Each of the two long covers on a robot's upper arm needs a seal against coolant mist, 600 a year in all, in a 0.5 mm gap over a milled rim 7 mm wide. With the lower joint axis as the datum, x to the rear and z up the arm, the rim runs round an 80 mm radius at z 0 and a 70 mm radius at z 450, joined by rearward-bowed arcs of 1020 mm radius behind and 1000 mm in front. The cover's M4 screws stand in bosses of 6 mm radius at (−15, 505), (−39, 284), (83, 305), (−44, 119), (83, 101) and (−20, −65) mm.

Six screws hold a cover 600 mm long, and neighbouring ones are up to about 220 mm apart. The cover bows between them, so the seal has to follow it while pushing back very little. Solid rubber would hold the cover off the rim.

Soft closed-cell foam, 0.75 mm thick, is squeezed by a third where the gap is 0.5 mm. At mid-span I expect about 18 %, which a spray test has to prove.

An M4 screw tightened to 1 N m pulls with about 1.2 kN, which crushes bare foam on its boss nearly flat. So the six holes are 8 mm, where 4.5 mm would clear the screw, and each takes a steel washer 4.3 × 8 × 0.5 mm, which holds the gap at 0.5 mm there; 2 mm of foam is left on the inner side of each boss. Six washers are bought with each gasket.

The gasket copies the rim, drawn in by 0.3 mm outside so that no foam shows, and widens round each screw boss. Its six holes locate it on the washers. The same piece serves both covers, since the two rims share one outline. It is laser cut from sheet in one closed loop, which needs no die and leaves no butt joint.

CAD program (CadQuery, mm):

```python
"""Arm gasket, drawn flat: y runs up the arm, where the brief has z, and the thickness runs up from z = 0. The cheek is the arm's side casting, whose rim the gasket lies on."""

import math
import cadquery as cq

UPPER_ARM = 450
THIN_FOAM = 0.75  # under a cover: soft closed-cell foam, which follows the cover's bow between its screws
GAP_WASHER = (4.3, 8, 0.5)  # bore, outside, thickness: one in the foam at each screw sets the gap
BARREL_R = 80
CHEEK_WALL = 7
CHEEK_TOP_R = 70
CHEEK_BACK_R = 1020
CHEEK_FRONT_R = 1000
COVER_SCREWS = [(-15, 505), (-39, 284), (83, 305), (-44, 119), (83, 101), (-20, -65)]


def cheek_arc(side, radius):
    """Centre of the bowed edge that touches both end circles, and where it touches them; side 1 is the back."""
    low, high = radius - side * BARREL_R, radius - side * CHEEK_TOP_R
    z = (low**2 - high**2 + UPPER_ARM**2) / (2 * UPPER_ARM)
    centre = cq.Vector(-math.sqrt(low**2 - z**2), z)
    return centre, [(cq.Vector(0, end) - centre).normalized() for end in (0, UPPER_ARM)]


def cheek_outline(inset):
    """The cheek's outline, drawn in by inset."""
    arcs = []
    for side, radius in zip((1, -1), (CHEEK_BACK_R, CHEEK_FRONT_R)):
        centre, (low, high) = cheek_arc(side, radius)
        reach = radius - side * inset
        arcs.append([centre + d * reach for d in (low, (low + high).normalized(), high)])
    back, front = arcs
    return (
        cq.Workplane("XY")
        .moveTo(back[0].x, back[0].y)
        .threePointArc(back[1], back[2])
        .threePointArc((0, UPPER_ARM + CHEEK_TOP_R - inset), front[2])
        .threePointArc(front[1], front[0])
        .threePointArc((0, inset - BARREL_R), back[0])
        .close()
    )


def rim_inside(inset, boss, thickness):
    """What the cheek's rim and its screw bosses enclose."""
    opening = cheek_outline(inset).extrude(thickness)
    for x, z in COVER_SCREWS:
        outward = cq.Vector(x, z - min(max(z, 0), UPPER_ARM)).normalized()
        slot = (
            cq.Workplane("XY")
            .center(x + outward.x * 10, z + outward.y * 10)
            .slot2D(20 + 2 * boss, 2 * boss, math.degrees(math.atan2(outward.y, outward.x)))
            .extrude(thickness)
        )
        opening = opening.cut(slot)

    def meets_rim(edge):
        """True where a boss's straight side runs into the rim, just beyond its round end."""
        c = edge.Center()
        return boss + 0.5 < min(math.hypot(c.x - x, c.y - z) for x, z in COVER_SCREWS) < 2 * boss + 2

    return opening.edges("|Z").filter(meets_rim).fillet(4)


thickness = THIN_FOAM

result = (
    cheek_outline(0.3)
    .extrude(thickness)
    .cut(rim_inside(CHEEK_WALL, 6, thickness))
    .faces(">Z")
    .workplane(origin=(0, 0, 0))
    .pushPoints(COVER_SCREWS)
    .hole(GAP_WASHER[1])
)
```
